- Centres a motor's stator stack on the front flange, and leads heat from the stack to it, about 60 W at worst. Resin is later moulded round it.
- Datum: its front face, on the motor's axis, distances rearward.
- Flange: spigot 51 across, 2.5 long; four M3 screws at ±26.3, ±16, reaching 6 deep; O-ring 53 x 1 between the faces.
- Stack: 55.5 across, 45.5 long, front at 17. Coil ends reach radius 26.05, up to 6.2 in front of it.
- Four knurled rods, 2.55 across, press in from behind at radius 30.3, on the same angles as the M3 screws. Their front ends stand at 33.
- Resin body: 59 square, corners cut back to 19.2 from the centre planes, with a radius of 4.5 in each inner corner. The resin must cover the ring's sides.
- Torque 5 N m peak. 30,000 a year.

A round stack in a square body leaves room only in the four lobes, so that is where the metal goes. Eight fingers, two a lobe, run back to 37 and lap 20 mm of the stack. They centre it and give the heat a metal path to the flange. At least 1.2 mm is left outside them for resin, and 0.8 at the screw bosses.

A380 die casting suits fingers with draft, and conducts well. The stack's seat, 55.55, and the 51 H7 spigot seat are bored in one chucking, since their common axis centres the stack on the flange. The 0.05 mm of play takes a bond.

In front of the stack the bore is 52.6, which clears the coil ends by 0.25. The side fingers take the M3 threads, tapped 7 deep, and the rod holes, reamed 2.5. A rod grips 4 mm; its hole goes 1 mm deeper, so that the rod never meets the hole's floor. The O-ring's groove is 0.75 deep, which squeezes the cord by a quarter.

CAD program (CadQuery, mm):

```python
"""Front ring. Its axis is Z, rearward; z = 0 is the flange's mounting face, 5.5 in front of the ring's front face."""

import math
import cadquery as cq

FLANGE_T = 5.5
TIE_X, TIE_Y = 26.3, 16  # the four screws of the flange
SPIGOT_D = 51
STACK_AT = 22.5
STACK_D = 55.5
BODY = 59
LOBE = 19.2
RING_D, RING_ROOM_D, RING_ROOM_AT, EAR_R, TIE_TAP, TIE_DRILL = 56, 52.6, 15.1, 2.4, 7, 9
FINGER_FOOT, FINGER_LAP, FINGER_SKIN, FINGER_DRAFT, FINGER_PLAY = 8.5, 20, 1.2, 0.7, 0.05  # the ring's eight fingers centre the stack, and draw its heat to the flange
ROD_R = 30.3
ROD_HOLE = 2.5
ROD_GRIP = 4
ROD_SPARE = 1
ROD_CHAMFER = 0.3
PACKING, PACKING_GROOVE = (53, 1), 0.75  # O-ring bore and cord
CORE_DRILL = {2: 1.6, 2.5: 2.05, 3: 2.5, 4: 3.3}


def polar(radius, angle):
    return radius * math.cos(math.radians(angle)), radius * math.sin(math.radians(angle))


def corners(length, width, shift=0):
    return [(shift + a * length / 2, b * width / 2) for a, b in ((1, 1), (-1, 1), (-1, -1), (1, -1))]


def lean(height, degrees):
    return height * math.tan(math.radians(degrees))


TIES = corners(2 * TIE_X, 2 * TIE_Y)
TIE_ANGLES = [math.degrees(math.atan2(y, x)) for x, y in TIES]
ROD_PLACES = [polar(ROD_R, a) for a in TIE_ANGLES]


def section(*points):
    """Half of a round piece's section, from (radius, z) points."""
    return cq.Workplane("XZ").polyline(points).close()


def rounded(points):
    """An outline from (x, y, corner radius) points."""
    outline = cq.Sketch().polygon([p[:2] for p in points + points[:1]])
    for x, y, radius in points:
        if radius:
            outline = outline.vertices(cq.selectors.NearestToPointSelector((x, y, 0))).fillet(radius).reset()
    return outline


def drawn_in(points, by):
    """The points of a counter-clockwise outline, moved inward."""
    moved = []
    for before, (x, y, radius), after in zip(points[-1:] + points, points, points[1:] + points):
        a = cq.Vector(x - before[0], y - before[1], 0).normalized()
        b = cq.Vector(after[0] - x, after[1] - y, 0).normalized()
        shift = cq.Vector(-a.y - b.y, a.x + b.x, 0) * (by / (1 + a.dot(b)))
        moved.append((x + shift.x, y + shift.y, radius and radius - math.copysign(by, a.cross(b).z)))
    return moved


def drafted(points, at, length, draft):
    """A wall with draft."""
    foot, end = rounded(points), rounded(drawn_in(points, lean(length, draft)))
    return (
        cq.Workplane("XY", origin=(0, 0, at))
        .placeSketch(foot, end.moved(cq.Location(cq.Vector(0, 0, length))))
        .loft(ruled=True)
    )


def placed(piece, points, at):
    """Copies of a piece at the (x, y) points, at height z = at."""
    shape = piece.val()
    return (
        cq.Workplane("XY", origin=(0, 0, at))
        .pushPoints(points)
        .eachpoint(lambda loc: shape.moved(loc), True)
    )


def tapped_hole(d, tapped, drilled):
    """The room of a blind tapped hole, from z = 0 upward."""
    r, core = d / 2, CORE_DRILL[d] / 2
    return section((0, 0), (r, 0), (r, tapped), (core, tapped), (core, drilled), (0, drilled + lean(core, 20))).revolve()


FINGER_END_AT, FINGER_R = STACK_AT + FINGER_LAP, (STACK_D + FINGER_PLAY) / 2


def rod_hole():
    """Deeper than the rod goes, for the reamer's lead and so that a gauge sets the length between the ring and the rear bearing's holder, on the rods' other ends; from z = 0 downward."""
    r, depth = ROD_HOLE / 2, ROD_GRIP + ROD_SPARE
    return section((0, 0), (r + ROD_CHAMFER, 0), (r, -ROD_CHAMFER), (r, -depth), (0, -depth - lean(r, 20))).revolve()


def front_ring_blank():
    """The ring's outside, with two fingers in each lobe of the body; those at the sides take the flange screws and the tie rods."""
    side, top, length = BODY / 2 - FINGER_SKIN, LOBE - FINGER_SKIN, STACK_AT - FLANGE_T
    height = FINGER_END_AT - FLANGE_T
    outline = [(side - 3, FINGER_FOOT - 2, 0), (side, FINGER_FOOT, 1), (side, top, 1.5), (top + 0.6, top, 0)]
    pair = drafted(outline, FLANGE_T, height, FINGER_DRAFT).mirror("XZ", union=True)
    cone = cq.Solid.makeCone(RING_D / 2, RING_D / 2 - lean(length, 1), length, cq.Vector(0, 0, FLANGE_T))
    blank = cq.Workplane(obj=cone).rotate((0, 0, 0), (0, 0, 1), TIE_ANGLES[0])
    for angle in (0, 90, 180, 270):
        blank = blank.union(pair.rotate((0, 0, 0), (0, 0, 1), angle))
    ear = cq.Workplane(obj=cq.Solid.makeCone(EAR_R, EAR_R - lean(height, FINGER_DRAFT), height))
    return blank.union(placed(ear, TIES, FLANGE_T))


RING_BORE = [(FINGER_R + 0.3, FINGER_END_AT), (FINGER_R, FINGER_END_AT - 0.6), (FINGER_R, STACK_AT), (RING_ROOM_D / 2, STACK_AT), (RING_ROOM_D / 2, RING_ROOM_AT), (SPIGOT_D / 2, RING_ROOM_AT)]
RING_MOUTH = [(SPIGOT_D / 2 + 0.3, FLANGE_T), (SPIGOT_D / 2, FLANGE_T + 0.3)]


def packing_groove():
    """Milled in the ring. A rib of the body's mould fills it, and its outer wall is the fingers' metal and, between them, the resin."""
    return (
        cq.Workplane("XY", origin=(0, 0, FLANGE_T))
        .circle(RING_D / 2)
        .circle(PACKING[0] / 2)
        .extrude(PACKING_GROOVE)
    )


def make_front_ring():
    bore = section((0, FLANGE_T), *RING_MOUTH, *RING_BORE[::-1], (0, FINGER_END_AT)).revolve()
    return (
        front_ring_blank()
        .cut(bore)
        .cut(packing_groove())
        .cut(placed(tapped_hole(3, TIE_TAP, TIE_DRILL), TIES, FLANGE_T))
        .cut(placed(rod_hole(), ROD_PLACES, FINGER_END_AT))
    )


result = make_front_ring()
```
